Please design the 800 mm track of a camera slider; we need 1,000 a year. Heights are from its underside, sideways distances from its centre line.

It holds two hardened 6 mm rods, 799.4 mm long, at height 19 and 15.5 mm to each side. Four grooved rollers, 17 mm across, run between them on axes 5 mm off centre and fill heights 15 to 23. The carriage passes at height 25, and a plate moves with it 25 mm to one side. On the other side a lock screw presses at height 19.

Each end is held from below by two M5 screws on the centre line, 11 and 29 mm from the end, reaching 10.5 mm in. The underside needs 3/8-16 and 1/4-20 tripod threads near the middle and toward the ends. Fit a 9 x 6 mm round level and a position scale.

With 52 N at the middle it may sag 1 mm between its ends. It is used outdoors in dry weather.

One constant section does most of this job, so the rail is extruded in 6063 and sawn. It is 42 x 24 mm with a channel 29 mm wide, which leaves the rollers 1 mm each side and 1.5 mm below.

Each rod lies in a wall groove with 2.5 mm of metal behind it. The groove is extruded open, then its lips are rolled over the rod. The mouth closes to 5.7 mm, so a 6 mm rod cannot come out, and 2 mm of it stands proud for the roller.

Two 12 x 8 mm voids lighten the floor. The 12 mm rib between them takes every thread through 13.5 mm of metal; the 3/8-16 holes leave 1.2 mm each side.

The second moment is about 19,800 mm⁴, so sag is 52 x 800³ / (48 x 69,000 x 19,800) = 0.4 mm. The level sits in a 5.5 mm deep seat. Ticks every 5 mm, longer every 10, are cut along one wall.

CAD program (CadQuery, mm):

```python
"""Rail."""

import cadquery as cq

SIDES = (-1, 1)
QUARTER, THREE_EIGHTHS = 6.35, 9.525
RAIL_L = 800
RAIL_W = 42
RAIL_H = 24
CHANNEL_W, CHANNEL_FLOOR = 29, 13.5
VOID_Y, VOID_Z, VOID_R = (6, 18), (3, 11), 1.5
ROD_D = 6
ROD_Y = 15.5
ROD_Z = 19
ROLL_MARK = (3.9, 0.5, 0.23)  # one pair of rolls seats both rods and closes the lips over them: its V's distance from the rod's axis, width, depth
TRIPOD_HOLES = {THREE_EIGHTHS: (-293, 10), QUARTER: (-277, 27, 220, 288)}
END_SCREWS = (11, 29)  # from the rail's end
LEVEL_X = 45
LEVEL_SEAT = 9.1
LEVEL_SUNK = 5.5
TICK_STEP, TICK_LENGTHS, TICK_DEPTH = 5, (2.5, 4.5), 0.2


def rail_end():
    return cq.Workplane("YZ", origin=(-RAIL_L / 2, 0, 0))


def rail_profile(rolled=True):
    """Seen from the +x end: y to the right, z up. As extruded, the rods' grooves are open to the channel."""
    mark_z, mark_w, mark_depth = ROLL_MARK
    profile = (
        rail_end()
        .polyline([
            (-RAIL_W / 2, 0),
            (RAIL_W / 2, 0),
            (RAIL_W / 2, RAIL_H),
            (CHANNEL_W / 2, RAIL_H),
            (CHANNEL_W / 2, CHANNEL_FLOOR),
            (-CHANNEL_W / 2, CHANNEL_FLOOR),
            (-CHANNEL_W / 2, RAIL_H),
            (-RAIL_W / 2, RAIL_H),
        ])
        .close()
        .extrude(RAIL_L)
        .edges("|X")
        .fillet(0.6)
    )
    rods = rail_end().pushPoints([(side * ROD_Y, ROD_Z) for side in SIDES]).circle(ROD_D / 2).extrude(RAIL_L)
    profile = profile.cut(rods)
    if rolled:
        for side in SIDES:
            for lip in SIDES:
                y, z = side * CHANNEL_W / 2, ROD_Z + lip * mark_z
                mark = (
                    rail_end()
                    .polyline([(y, z - mark_w / 2), (y, z + mark_w / 2), (y + side * mark_depth, z)])
                    .close()
                    .extrude(RAIL_L)
                )
                profile = profile.cut(mark)
    else:
        profile = profile.cut(rail_end().center(0, ROD_Z).rect(2 * ROD_Y, ROD_D).extrude(RAIL_L))
    voids = (
        rail_end()
        .pushPoints([(side * sum(VOID_Y) / 2, sum(VOID_Z) / 2) for side in SIDES])
        .rect(VOID_Y[1] - VOID_Y[0], VOID_Z[1] - VOID_Z[0])
        .extrude(RAIL_L)
        .edges("|X")
        .fillet(VOID_R)
    )
    return profile.cut(voids)


def end_screw_places():
    return [side * (RAIL_L / 2 - inset) for side in SIDES for inset in END_SCREWS]


def tick_places(long):
    return [x - RAIL_L / 2 for x in range(TICK_STEP, RAIL_L, TICK_STEP) if (x % (2 * TICK_STEP) == 0) == long]


def tick(length):
    """The V that a pointed cutter leaves, from the channel's edge outward."""
    point = cq.Solid.makeCone(0, 2 * TICK_DEPTH, 2 * TICK_DEPTH, pnt=cq.Vector(0, length, -TICK_DEPTH))
    return (
        cq.Workplane("XZ")
        .polyline([(0, -TICK_DEPTH), (2 * TICK_DEPTH, TICK_DEPTH), (-2 * TICK_DEPTH, TICK_DEPTH)])
        .close()
        .extrude(-length)
        .union(cq.Workplane(obj=point))
    )


rolled = True

rail = rail_profile(rolled)
for thread, places in {**TRIPOD_HOLES, 5: end_screw_places()}.items():
    rail = rail.cut(
        cq.Workplane("XY").pushPoints([(x, 0) for x in places]).circle(thread / 2).extrude(CHANNEL_FLOOR)
    )
rail = rail.cut(
    cq.Workplane("XY", origin=(LEVEL_X, 0, CHANNEL_FLOOR)).circle(LEVEL_SEAT / 2).extrude(-LEVEL_SUNK)
)
for long, length in enumerate(TICK_LENGTHS):
    groove = tick(length).val()
    grooves = [groove.moved(cq.Location((x, CHANNEL_W / 2, RAIL_H))) for x in tick_places(bool(long))]
    rail = rail.cut(cq.Workplane("XY").newObject(grooves))

result = rail
```
